- Job: hangs a boom's hinged nose, and the top of a lift cylinder, from the boom's front cross beam. Two plates form a fork on each side, 22 mm apart; 600 a year.
- Datum: centre of the nose pivot.
- Cross beam: 60 mm square tube, centre 162 mm behind and 99 mm above. Its corners are rounded to 7.5 mm, and it ends 1 mm short of the outer plate's outer face.
- Lift cylinder's pin: 73 mm behind and 43 mm above.
- Both pins are 25 mm; the eyes on them have a radius of 28 mm.
- Load per plate: 9.5 kN rearward and 2 kN down at the nose pivot, 4.3 kN up at the cylinder.
- Both pins must line up across the full width of the boom.
- Outdoors, dusty.

Both pivots hang below one beam, so a single plate joins all three. It is laser cut from 10 mm S355.

A right-angled notch takes the beam against its front face and its underside. That locates the plate in both directions for welding. The notch spans 54 mm of each face, of which the tube's rounded corners leave 45 mm flat against the plate.

The outer plate stands 1 mm beyond the beam's end, so its outer side has no room for a fillet. Its notch therefore has a bevel on that side, which is filled with weld. That side is one face of the plate on the boom's left and the other on its right, so every plate has the bevel on both faces, and all four stay alike. It is milled 4 mm deep at 45°, which leaves an edge of 2 mm to rest on the beam; 5 mm from both faces would leave a knife edge.

The loads turn the plate about the middle of its welds with 0.77 kN m. With the push, that puts 0.63 kN on the most loaded millimetre of the joint. The beam's end leaves 3 mm of the outer weld's depth to work, and the weld inside the fork has 4 mm, so together they carry 90 MPa. Such welds may carry about 240.

From an end of 25 mm radius at the nose pivot, the plate deepens to 96 mm at the beam. There the loads bend it with about 0.73 kN m, which gives 48 MPa, and the rearward push adds 10. The section through the cylinder's pin hole carries more: 0.55 kN m on a depth of 79 mm less the hole gives 54 MPa, and the push adds 18. Both sections are upright, but the lower edge, where bending and push add up, climbs at 22°. Along it the stress is 1 / cos² 22° times as high, which makes 84 MPa at the hole. That is still far below the steel's 355 MPa.

The finished pin holes are 25 mm. Welding would pull finished holes out of line, so they are reamed afterwards, through all the plates together. Cut at their finished size, they would leave the reamer nothing to cut, so the laser cuts them at 23 mm. A reamer takes only a few tenths and follows the hole that it finds, so a boring bar first opens them in line to 24.7 mm.

The part in FreeCAD (millimetres):

```python
"""Boom cheek."""

import math
import FreeCAD as App
import Part
from FreeCAD import Vector

FRAME_TUBE = (60, 60, 4)
LUG_T = 10
PIN_D, PIN_STOCK = 25, 2  # the stock is bored and reamed out once the boom is welded
BEVEL = 4
LUG_R = 25
HALF_TUBE = FRAME_TUBE[0] / 2
RAIL_FRONT = -1365
LIFT_EYE = (-1454, -56)
NOSE_EYE = (-1527, -99)
Z = Vector(0, 0, 1)


def around(*circles):
    """A face that is wrapped anticlockwise round circles (x, y, r) and corners (x, y, 0)."""
    turns = []
    for (x, y, r), (u, v, s) in zip(circles, [*circles[1:], circles[0]]):
        turns.append(math.atan2(v - y, u - x) - math.acos((r - s) / math.hypot(u - x, v - y)))
    edges = []
    for k, (x, y, r) in enumerate(circles):
        centre, before, after, (u, v, s) = Vector(x, y, 0), turns[k - 1], turns[k], circles[(k + 1) % len(circles)]
        if r:
            edges.append(Part.ArcOfCircle(Part.Circle(centre, Z, r), before, after).toShape())
        normal = Vector(math.cos(after), math.sin(after), 0)
        edges.append(Part.LineSegment(centre + normal * r, Vector(u, v, 0) + normal * s).toShape())
    return Part.Face(Part.Wire(edges))


def rectangle(x, y, z, length, width):
    """A rectangular wire centred on (x, y, z)."""
    a, b = length / 2, width / 2
    return Part.makePolygon([
        Vector(x - a, y - b, z),
        Vector(x + a, y - b, z),
        Vector(x + a, y + b, z),
        Vector(x - a, y + b, z),
        Vector(x - a, y - b, z),
    ])


def through(part, d, *points):
    for x, y in points:
        part = part.cut(Part.makeCylinder(d / 2, LUG_T + 2, Vector(x, y, -LUG_T / 2 - 1)))
    return part


y, z = RAIL_FRONT - NOSE_EYE[0], -NOSE_EYE[1]
profile = around((0, 0, LUG_R), (y + 24, z - 50, 0), (y + 24, z + 24, 0), (y - HALF_TUBE, z + 24, 0))
cheek = profile.translated(Vector(0, 0, -LUG_T / 2)).extrude(Z * LUG_T)
cheek = cheek.cut(Part.makeBox(*FRAME_TUBE[:2], LUG_T, Vector(y - HALF_TUBE, z - FRAME_TUBE[1] / 2, -LUG_T / 2)))
for s in (1, -1):  # the notch is bevelled for its weld on both faces, so that one plate serves left and right
    sections = []
    for depth, grow in ((BEVEL, 0), (0, 2 * BEVEL)):
        sections.append(rectangle(y, z, s * (LUG_T / 2 - depth), FRAME_TUBE[0] + grow, FRAME_TUBE[1] + grow))
    cheek = cheek.cut(Part.makeLoft(sections, True, True))
cheek = through(cheek, PIN_D - PIN_STOCK, (0, 0), (LIFT_EYE[0] - NOSE_EYE[0], LIFT_EYE[1] - NOSE_EYE[1]))

result = cheek
Part.show(result)
```
